One end of a mower's lift shaft turns on this part, through about 70 degrees each time the cutting height changes.

Measured from the inner face of the support plate, toward the shaft:
- The shaft's end is at 2 mm. In it sits a plain polymer bush, 18 mm bore and 17 mm long, from 1 to 18 mm. The shaft is open for the pin to 26 mm.
- The plate is 10 mm thick and has a 16 mm hole.
- Behind the plate lies the body's wall, 2 mm thick, with an 11 mm hole. It can be reached from outside, and plate and wall must be drawn together here.

Load: 1,400 N across the axis, if the lift is driven with one corner of the deck caught. No grease; wet clippings and wash water. Required: 800 a year.

A polymer bush without grease wants a smooth partner that doesn't rust, and a coating would wear through. So I turn the pin from stainless 303, which machines freely and needs no finish.

The running part is 17.94 mm across, for play in the 18 mm bush, and 22 mm long. It passes right through the bush and ends 4 mm short of the bottom of the shaft's opening. The pressure is 1,400 / (18 x 17) = 4.6 MPa, which is light for such a bush.

A 16.04 mm spigot is pressed into the plate's hole, and the step between the two diameters rests on the plate. The spigot is 9.8 mm long, 0.2 mm less than the plate, so an M10 screw from outside clamps wall and plate together and doesn't just bottom on the pin. Its thread is 18.5 mm deep.

With the thread cut out, the spigot sees 1,400 x 9.5 / 341 = 39 MPa of bending. A 1 mm chamfer leads the pin into the bush.

The model, in build123d:

```python
"""Pivot pin. z = 0 lies on the plate's inner face, and z points outward into the plate, so the shaft's side is negative."""

import math
from build123d import *

PIVOT_D = 18
PIVOT_L = 22
PIVOT_PLATE_T = 10
PIVOT_SPIGOT = 16
PITCH = {3: 0.5, 4: 0.7, 5: 0.8, 6: 1, 8: 1.25, 10: 1.5}
CORE = {3: 2.5, 4: 3.3, 5: 4.2, 6: 5, 8: 6.8, 10: 8.5}
PIVOT_TAP = (10, 18.5)


def tan(degrees):
    return math.tan(math.radians(degrees))


def turned(profile, mode=Mode.ADD):
    """Revolves a closed list of (radius, z) about the z axis."""
    with BuildSketch(Plane.XZ) as section:
        Polygon(*profile, align=None)
    revolve(section.sketch, Axis.Z, mode=mode)


def tapped_hole(tap, z, way=-1, spots=((0, 0),)):
    """A blind thread from the face at z. The drill goes three pitches deeper, and ends in its point."""
    d, depth = tap
    core, drilled = CORE[d] / 2, depth + 3 * PITCH[d]
    with BuildPart(mode=Mode.PRIVATE) as tool:
        turned([(r, z + way * h) for r, h in ((0, 0), (d / 2, 0), (d / 2, depth), (core, depth), (core, drilled), (0, drilled + core / tan(59)))])
    with Locations(*spots):
        add(tool.part, mode=Mode.SUBTRACT)


def pivot_profile():
    r, spigot, end = PIVOT_D / 2 - 0.03, PIVOT_SPIGOT / 2 + 0.02, PIVOT_PLATE_T - 0.2
    return [(r - 1, -PIVOT_L), (r, 1 - PIVOT_L), (r, 0), (spigot, 0), (spigot, end - 0.5), (spigot - 0.5, end)]


profile = pivot_profile()
with BuildPart() as pin:
    turned([(0, -PIVOT_L), *profile, (0, profile[-1][1])])
    tapped_hole(PIVOT_TAP, profile[-1][1])

result = pin.part
```
